We need 60 housings a year to hold the sprocket shaft of a tracked robot outside its hull wall. Measure everything outward from the wall's outer face.

The wall has an 80 mm hole. You may use its outer 5 mm; the gearmotor's pilot fills the rest. Six M8 screws on a 128 mm circle, the first at 30°, pass through your part and the wall into the gearmotor.

The shaft runs in two taper roller bearings, 40 × 68 × 19, which start at 5 and 44 mm. A 50 × 68 × 7 seal follows at 64 mm. The wide part of the sprocket's hub begins at 74.5 mm, and from 62 mm outward its bolts leave a free diameter of 97 mm.

Allow for 4 kN of track pull, acting 85.5 mm out. Mud, water and −20 to 60 °C are normal.

All the interfaces are round and share one axis, so the housing is turned from 6061-T6 tube, and only the six screw holes are drilled afterwards.

A spigot of 79.84 mm, 5 mm long, centres it in the wall. The flange is 150 mm across and 12 mm thick. The barrel is 88 mm outside, which leaves 4.5 mm to the sprocket's bolts, and it ends at 71.5 mm, 3 mm short of the hub's wide part.

Inside, one land of 60 mm bore and 20 mm length stands between the two bearing seats. Both outer rings bear against it: one bearing goes in from the hull's side, the other from outside, followed by the seal in the same 67.99 mm bore.

That seal guards only the shaft. Between bare metal faces, water would creep past the spigot and through the screw holes, to the inner bearing and into the hull. So the flange's face, all round each hole, and the undersides of the six screw heads are bedded on neutral-curing silicone sealant, which doesn't attack aluminium and stays elastic from −20 to 60 °C. The screws are tightened while it is wet, so that it squeezes out and the flange still seats on the wall. Each time the housing comes off, the faces must be cleaned and bedded afresh.

The weakest place is the barrel's root, at 88 over 68 mm. The moment there is 4 kN × 73.5 mm = 294 N m, which gives 7 MPa. A 3 mm radius eases the corner.

The model, in build123d:

```python
"""Drive housing. z points outward from the middle of the track; the wall's outer face is at z = -85.5.
The flange's face and the screw heads are bedded on sealant, which is undrawn."""

import math
from build123d import *

PITCH = {3: 0.5, 4: 0.7, 5: 0.8, 6: 1.0, 8: 1.25, 10: 1.5, 12: 1.75}  # ISO 261, coarse
CLEARANCE = {3: 3.4, 4: 4.5, 5: 5.5, 6: 6.6, 8: 9, 10: 11, 12: 13.5}  # ISO 273, medium
CAP_HEAD = {3: 5.5, 4: 7, 5: 8.5, 6: 10, 8: 13, 10: 16, 12: 18}
CAP = "ISO4762"
FLUSH = "ISO10642"
LEAD = 0.5  # lead-in chamfer
HOUSING_GRIP = 0.01
WIDE_PLAY = 0.16
UP = (0, 0, 1)
HERE = Location()
SPROCKET_BEARING = (40, 68, 19)


def sin(angle):
    return math.sin(math.radians(angle))


def cos(angle):
    return math.cos(math.radians(angle))


def ring(diameter, count, first=0.0):
    """Points on a pitch circle."""
    return [(diameter / 2 * cos(first + 360 * k / count), diameter / 2 * sin(first + 360 * k / count)) for k in range(count)]


def facing(point, out, x_dir=None):
    """A place whose z points along out."""
    return Plane(Vector(point), x_dir=x_dir, z_dir=Vector(out)).location


def runs(circles):
    """The straight runs (start, end, direction) of a band laid anticlockwise along circles (x, y, r); r < 0 turns it the other way."""
    found = []
    for (x0, y0, r0), (x1, y1, r1) in zip(circles, circles[1:]):
        angle = math.atan2(y1 - y0, x1 - x0) + math.asin((r0 - r1) / math.hypot(x1 - x0, y1 - y0))
        out = Vector(math.sin(angle), -math.cos(angle))
        found.append((Vector(x0, y0) + out * r0, Vector(x1, y1) + out * r1, Vector(-out.Y, out.X)))
    return found


def band(circles, closed=True, grown=0.0):
    """The lines and arcs of that band, moved outward by grown."""
    circles = [(x, y, r + grown) for x, y, r in circles]
    straight, edges = runs(circles + circles[:closed]), []
    for (start, end, way), following in zip(straight, straight[1:] + [straight[0] if closed else None]):
        edges.append(Edge.make_line(start, end))
        if following and (following[0] - end).length > 1e-5:
            edges.append(Edge.make_tangent_arc(end, way, following[0]))
    return edges


def outline(circles, grown=0.0):
    """The face inside a closed band."""
    return Face(Wire(band(list(circles), True, grown)))


def corners(points):
    """The circles that round the corners (x, y, radius) of an anticlockwise polygon; no radius leaves a corner sharp."""
    circles = []
    for k, (x, y, *radius) in enumerate(points):
        if not radius:
            circles.append((x, y, 0))
            continue
        come, go = (Vector(x, y) - Vector(*points[k - 1][:2])).normalized(), (Vector(*points[(k + 1) % len(points)][:2]) - Vector(x, y)).normalized()
        turn = math.atan2(come.cross(go).Z, come.dot(go))
        centre = Vector(x, y) + (go - come).normalized() * (radius[0] / math.cos(turn / 2))
        circles.append((centre.X, centre.Y, math.copysign(radius[0], turn)))
    return circles


def lathe_section(profile):
    """Half the section of a turned piece from (diameter, z) corners, anticlockwise; a third figure is a chamfer, or a radius if negative."""
    flat, points = [Vector(d / 2, z) for d, z, *_ in profile], []
    for k, (here, (_, _, *edge)) in enumerate(zip(flat, profile)):
        if edge and edge[0] > 0:
            points += [tuple(here + (other - here).normalized() * edge[0])[:2] for other in (flat[k - 1], flat[(k + 1) % len(flat)])]
        else:
            points.append((here.X, here.Y, *(-r for r in edge)))
    return outline(corners(points))


def turned(profile, mode=Mode.ADD):
    revolve(Plane.XZ * lathe_section(profile), Axis.Z, mode=mode)


def cut_at(places, profile):
    """Sinks a round tool, given as (diameter, z) from its top to its tip, at each place."""
    tool = Solid.revolve(Face(Wire.make_polygon([(d / 2, 0, z) for d, z in [(0, profile[0][1]), *profile]])), 360, Axis.Z)
    with Locations(*places):
        add(tool, mode=Mode.SUBTRACT)


def bored(places, d, depth, lead=0.0):
    """Flat-bottomed seats."""
    cut_at(places, [(d + 2 * lead, 0), *[(d, -lead)] * bool(lead), (d, -depth), (0, -depth)])


def tapped(places, m, depth):
    """Blind threads; the tap drill goes two and a half pitches further."""
    core, deeper = round(m - PITCH[m] + 0.01, 1), depth + 2.5 * PITCH[m]
    cut_at(places, [(m, 0), (m, -depth), (core, -depth), (core, -deeper), (0, -deeper - 0.3 * core)])


def housed(bearing, grip=HOUSING_GRIP):
    return round(bearing[1] - grip, 2)


class Screws:
    """Like screws. A place is the middle of the face under the head, its z pointing out of the work.
    frame: where the piece that is being drawn lies among those places."""

    def __init__(self, standard, m, length, points, out=UP):
        self.standard, self.m, self.length = standard, m, length
        self.tapped_to = length + round(1.7 * PITCH[m], 1)  # past the screw's tip by the tap's lead
        self.places = [p if isinstance(p, Location) else facing(p, out) for p in points]

    def on(self, side):
        """The same screws on the left (-1, as drawn) or on the right (1)."""
        flip = Vector(1, -side, 1)
        return Screws(self.standard, self.m, self.length, [facing(*([a * b for a, b in zip(v, flip)] for v in (p.position, p.z_axis.direction))) for p in self.places])

    def seen_from(self, frame):
        return [frame.inverse() * place for place in self.places]

    def clear(self, frame=HERE, sunk=0.0, edge=0.0):
        """Clearance holes, countersunk for flush heads, or counterbored sunk deep, with the mouth broken by edge."""
        hole, head = CLEARANCE[self.m], 2.24 * self.m
        if self.standard == FLUSH:
            mouth = [(head, 0), (hole, (hole - head) / 2)]
        else:
            bore = CAP_HEAD[self.m] + 1
            mouth = [(bore + 2 * edge, sunk), *[(bore, sunk - edge)] * bool(edge), (bore, 0), (hole, 0)] if sunk else [(hole, 0)]
        cut_at(self.seen_from(frame), [*mouth, (hole, -self.length), (0, -self.length)])

    def tap(self, frame=HERE):
        tapped(self.seen_from(frame), self.m, self.tapped_to)

    def tap_through(self, frame=HERE, more=12):
        bored(self.seen_from(frame), self.m, self.length + more)

    def threads(self, start, frame=HERE):
        """The tapped holes of a bought unit, whose face lies start under the heads."""
        return [{"male": False, "d": self.m, "pitch": PITCH[self.m], "from": (place * Pos(0, 0, -start)).position, "to": (place * Pos(0, 0, -self.tapped_to)).position} for place in self.seen_from(frame)]


def axial(points, z):
    return [(x, y, z) for x, y in points]


TRACK_Y = 277.5
HULL_Y = 192
HULL_FACE = HULL_Y - TRACK_Y
DRIVE_PILOT = 80
DRIVE_FLANGE = 150
INNER_BEARING_Z, OUTER_BEARING_Z, HOUSING_END = HULL_FACE + 5, -41.5, -14
DRIVE_SCREWS = Screws(CAP, 8, 35, axial(ring(128, 6, 30), HULL_FACE + 12))
BEARING_SPAN = INNER_BEARING_Z + SPROCKET_BEARING[2]
DRIVE_HOUSING_PROFILE = [(housed(SPROCKET_BEARING), HULL_FACE - 5, LEAD), (DRIVE_PILOT - WIDE_PLAY, HULL_FACE - 5, LEAD), (DRIVE_PILOT - WIDE_PLAY, HULL_FACE), (DRIVE_FLANGE, HULL_FACE), (DRIVE_FLANGE, HULL_FACE + 12, 1), (88, HULL_FACE + 12, -3),
                         (88, HOUSING_END, 1), (housed(SPROCKET_BEARING), HOUSING_END, LEAD), (housed(SPROCKET_BEARING), OUTER_BEARING_Z), (60, OUTER_BEARING_Z), (60, BEARING_SPAN), (housed(SPROCKET_BEARING), BEARING_SPAN)]

with BuildPart() as housing:
    turned(DRIVE_HOUSING_PROFILE)
    DRIVE_SCREWS.clear()

result = housing.part
```
